This lid closes a two-pole switch block, 230 V and 80 A, in which arcs burn. Make 10,000 a year. Sizes are in mm from the block's centre; heights from its rim.

- Shell: 55 × 143; screw posts at x −4 and 22, y ±41. A 1.8 partition at x 0 rises to +3 beyond y ±50.
- Contacts: hold their faces down at −11, at x −19.5 and 6.5, y ±36, and x ±13, y ±54.
- M8 terminal screws: x ±13, y ±62. They rise to +9, stay captive and take a 4 mm key. Their clamps, 17.8 × 14, rise to +7.6 when closed empty.
- Arc chutes: ends 9.4 × 18, at x −10.5 and 15.5, y ±21.75.
- A 10 × 4 peg slides from x 6.5 to −4. Its link, 19 wide, runs from +2.2. Its carrier, 36.4 × 12, slides under the lid, reaches up to −0.2 and needs guiding at its sides.
- Wire bundles run along x, clear of the link: 3.9 thick at y 17.5 and 31, 3.8 at −22.5.
- Fuse holder: screws at x −10.5 and −0.5, y 29; base at +6.
- Leads emerge at x −17.5 and 8.5, y 41.
- Controller, out to y ±48.5, and the drive's steel plate: both lie over the lid and rest on its screw bosses at +12.
- Box cover: +21 out to y ±42, rising to +39 over the terminals.

One moulding can hold the contacts, chutes and terminal screws in place, which saves separate clamps. I use flame-retardant, glass-filled polyamide, because the lid must insulate and stay stiff beside arcs and warm copper.

The plate is 2 mm thick. Tongues 11 mm deep reach the contacts' faces and keep them on their seats. Flared rims, 2.5 mm high, find the chutes' ends as the lid comes down.

Hoods over the terminals rise to +20, 19 mm behind the box cover there. Inside each, a round stop ends 0.3 mm above the backed-out screw. Its 5.5 mm hole passes the key but not the 8 mm screw.

The peg's slot is 20.9 × 4.4 mm, which leaves 0.2 mm all round. Fences stand 1.3 mm beside the link's edges and keep wires off it. Ribs with flared slots, 0.1 mm narrower than the bundles, grip the wires without ties. A slot at each end lets the shell's partition through, so no creepage path runs straight along the joint between the poles' terminals.

The part in CadQuery (millimetres):

```python
"""Pole lid. X and Y count from the block's centre; Z and every depth (_D) count from the wall behind, so the shell's rim is at Z = 80."""

from math import radians, tan
import cadquery as cq

SIDES = (-1, 1)
DRAFT, FINE_DRAFT = 1, 0.5
SHOULDER_D = 100
SHELL_WALL = 2
BLOCK_WIDTH, BLOCK_HALF, BLOCK_RIM_D, POLE_PITCH = 55, 71.5, 80, 26
POLE_X = (-POLE_PITCH / 2, POLE_PITCH / 2)
BLOCK_LID_D = BLOCK_RIM_D + SHELL_WALL
POST_X = (-4, 22)
POST_Y = 41
POST_D = 92
BOSS = 6.4
CLEAR = 3.2
SMALL_PILOT = 1.7
STROKE, OPEN_X = 10.5, 6.5  # an open bridge lies as far right of its pole's middle as the fixed contacts lie left
CONTACT_D = 67.5
CONTACT_THICK = 3
TONGUE_WIDTH = 8
PAD_WIDTH = 11.6
CONTACT_FRONT_D = CONTACT_D + CONTACT_THICK / 2
CARRIER_HALF = (18.2, 6, 12.3)
CARRIER_PEG = (10, 4)
SHOE_X = (-1.8, 3)
BAFFLE_Y = (35, 37)
SPLITTER, SPLITTER_Y, SPLITTER_X = (15.5, 22.4, 1), 14, (0, 2.5, 5)
CHEEK = (9.4, 18, 3)
CHUTE_AT = (SPLITTER_X[1], SPLITTER_Y + SPLITTER[0] / 2)
CHUTE_SEAT = (1.6, 2.5, 16)  # wall, height, and flare in degrees
CAGE_Y = 62
CAGE_INSIDE = (13.8, 17.5)
CAGE_LENGTH = 14
CAGE_THICK = 2
CAGE_SCREW = (8, 20)
CAGE_POCKET = (CAGE_INSIDE[0] + 2 * CAGE_THICK + 0.3, CAGE_LENGTH + 0.3)
PARTITION = 1.8
BARRIER_Y = (50, BLOCK_HALF + 2)
TAP_WAY = 5.5
FUSE_AT = (-5.5, 29)
HOLDER_D = 86
HOLDER_SCREW_X = 5
FRONT_PLATE_D = 92
LINK_WIDTH = 19
POWER_SOCKET_AT = (15.5, -22.5)
CONTROL_HALF = 48.5
SUPPLY_PAIR = 3.9
POWER_LINK = 3.8
WIRE_RIB, WIRE_GRIP, WIRE_FLARE, WIRE_CHEEK = 1.4, 0.1, 0.6, 2  # a slotted rib's thickness, squeeze and lead-in, and what stands beside its slot
FENCE_Y, FENCE_D, COMB_X = LINK_WIDTH / 2 + 2, FRONT_PLATE_D - 0.5, (FUSE_AT[0], POST_X[1])  # on the pole lids
SUPPLY_LANES, POWER_LANE = ((17.5, 88.5), (31, 87)), (POWER_SOCKET_AT[1], 88.5)  # a lane is a place along Y and a depth


def around(middle, size):
    return middle - size / 2, middle + size / 2


def both(half):
    return -half, half


def wider(span, by):
    return min(span) - by, max(span) + by


def sided(side, span):
    return side * span[0], side * span[1]


def lean(depth, draft=FINE_DRAFT):
    return depth * tan(radians(draft))


def block(x, y, z, draft=0):
    """A rectangle x by y at z[0], extruded to z[1]; it narrows on the way by the draft."""
    w, h, length = abs(x[1] - x[0]), abs(y[1] - y[0]), abs(z[1] - z[0])
    by = lean(length, draft)
    plane = cq.Plane((sum(x) / 2, sum(y) / 2, z[0]), (1, 0, 0), (0, -1 if z[1] > z[0] else 1, 0))
    return cq.Workplane(plane).wedge(w, length, h, by, by, w - by, h - by, centered=(True, False, True))


def rounds(points, diameter, z, draft):
    """Round bosses or holes of that diameter at z[0], narrowing by the draft to z[1]."""
    length = abs(z[1] - z[0])
    way = cq.Vector(0, 0, 1 if z[1] > z[0] else -1)
    cone = cq.Solid.makeCone(diameter / 2, diameter / 2 - lean(length, draft), length, cq.Vector(0, 0, 0), way)
    return cq.Workplane(origin=(0, 0, z[0])).pushPoints(points).eachpoint(lambda loc: cone.moved(loc), True)


def wire_slot(at, bundle, mouth):
    """A slot across a rib, which squeezes the bundle that lies at that place; its flared mouth is at the depth mouth."""
    half, rise = (bundle - WIRE_GRIP) / 2, abs(mouth - at[2])
    flank = [(0, half), (rise - WIRE_FLARE, half + lean(rise - WIRE_FLARE)), (rise, half + WIRE_FLARE)]
    return (
        cq.Workplane(cq.Plane(at, (0, 0, mouth - at[2]), (1, 0, 0)))
        .polyline(mirrored(flank))
        .threePointArc((-half, 0), (0, half))
        .close()
        .extrude(SHELL_WALL, both=True)
    )


def mirrored(points):
    """An outline that is symmetric about X, from its upper half."""
    return [*points, *[(x, -y) for x, y in reversed(points) if y]]


POSTS = [(x, side * POST_Y) for x in POST_X for side in SIDES]
CAGE_WALL_Y = around(CAGE_Y - CAGE_POCKET[1] / 2 - SHELL_WALL / 2, SHELL_WALL)
LEAD_X = 2 - OPEN_X
HOLDER_SCREWS = [(FUSE_AT[0] + side * HOLDER_SCREW_X, FUSE_AT[1]) for side in SIDES]


def chute_seat(pole, side, floor, way):
    """A rim with a flared mouth, which finds an arc chute's cheek."""
    wall, height, flare = CHUTE_SEAT
    x, y, z = around(pole + CHUTE_AT[0], CHEEK[0] + 0.2), around(side * CHUTE_AT[1], CHEEK[1] + 0.2), (floor, floor + way * height)
    return block(wider(x, wall), wider(y, wall), z, DRAFT).cut(block(x, y, z, -flare))


x = around(0, BLOCK_WIDTH)
hood = (CONTROL_HALF + 2, BLOCK_HALF)
screw_top = CONTACT_FRONT_D + CAGE_SCREW[1]
screws = [(pole, side * CAGE_Y) for pole in POLE_X for side in SIDES]

lid = block(x, both(BLOCK_HALF), (BLOCK_RIM_D, BLOCK_LID_D))
for side in SIDES:
    for pole in POLE_X:
        lid = lid.union(block(around(pole, CAGE_POCKET[0] + 4.6), sided(side, (hood[0] + 2, hood[1])), (BLOCK_LID_D, SHOULDER_D), FINE_DRAFT))
        lid = lid.cut(block(around(pole, CAGE_POCKET[0] + 0.5), around(side * CAGE_Y, CAGE_POCKET[1] + 0.5), (BLOCK_RIM_D, SHOULDER_D - SHELL_WALL), FINE_DRAFT))
        # Tongues that hold the fixed contact on its seats
        lid = lid.union(block(around(pole, PAD_WIDTH), wider(sided(side, CAGE_WALL_Y), -0.3), (BLOCK_RIM_D, CONTACT_FRONT_D), FINE_DRAFT))
        lid = lid.union(block(around(pole - OPEN_X, TONGUE_WIDTH), sided(side, BAFFLE_Y), (BLOCK_RIM_D, CONTACT_FRONT_D), FINE_DRAFT))
        lid = lid.union(chute_seat(pole, side, BLOCK_RIM_D, -1))
    # Slot for the shell's barrier
    lid = lid.cut(block(around(0, PARTITION + 0.4), wider(sided(side, BARRIER_Y), 0.3), (BLOCK_RIM_D, BLOCK_LID_D), -DRAFT))

# Ribs beside the carrier
for span in zip(wider(x, -SHELL_WALL - 1), wider(SHOE_X, 0.6)):
    for side in SIDES:
        lid = lid.union(block(span, around(side * (CARRIER_HALF[1] + 1.05), 1.8), (BLOCK_RIM_D, BLOCK_RIM_D - 6), FINE_DRAFT))

# Key ways that keep the terminal screws captive
lid = lid.union(rounds(screws, 9, (SHOULDER_D - SHELL_WALL, screw_top + 0.3), DRAFT))
lid = lid.cut(rounds(screws, 5.5, (screw_top, SHOULDER_D), -DRAFT))
lid = lid.union(rounds(POSTS, BOSS + 0.6, (BLOCK_LID_D, POST_D), DRAFT))

# Fences keep the wires off the peg's link; slotted ribs hold the two supply pairs on its +Y side, and the power link, also a wire bundle, on its -Y side
rib = (BLOCK_LID_D, FENCE_D)
for side in SIDES:
    lid = lid.union(block(wider(x, -SHELL_WALL), around(side * FENCE_Y, WIRE_RIB), rib, FINE_DRAFT))
    lid = lid.union(block(around(COMB_X[1], WIRE_RIB), sided(side, (FENCE_Y, POST_Y)), rib, FINE_DRAFT))
lid = lid.union(block(around(COMB_X[0], WIRE_RIB), (FENCE_Y, SUPPLY_LANES[0][0] + SUPPLY_PAIR / 2 + WIRE_CHEEK), rib, FINE_DRAFT))
for comb in COMB_X:
    lid = lid.cut(wire_slot((comb, *SUPPLY_LANES[0]), SUPPLY_PAIR, FENCE_D))
for lane, bundle in ((SUPPLY_LANES[1], SUPPLY_PAIR), (POWER_LANE, POWER_LINK)):
    lid = lid.cut(wire_slot((COMB_X[1], *lane), bundle, FENCE_D))

lid = lid.cut(rounds(POSTS, CLEAR, (POST_D, BLOCK_RIM_D), -FINE_DRAFT))
lid = lid.cut(
    cq.Workplane(origin=(0, 0, BLOCK_RIM_D))
    .pushPoints([(pole + LEAD_X, POST_Y) for pole in POLE_X])
    .circle(TAP_WAY / 2)
    .extrude(SHELL_WALL)
)
lid = lid.union(rounds(HOLDER_SCREWS, 5, (HOLDER_D, BLOCK_LID_D), -DRAFT))
lid = lid.cut(rounds(HOLDER_SCREWS, SMALL_PILOT + 0.1, (HOLDER_D, BLOCK_RIM_D + 1), FINE_DRAFT))
lid = lid.cut(
    cq.Workplane(origin=(OPEN_X - STROKE / 2, 0, BLOCK_RIM_D))
    .slot2D(STROKE + CARRIER_PEG[0] + 0.4, CARRIER_PEG[1] + 0.4)
    .extrude(SHELL_WALL)
)

result = lid
```
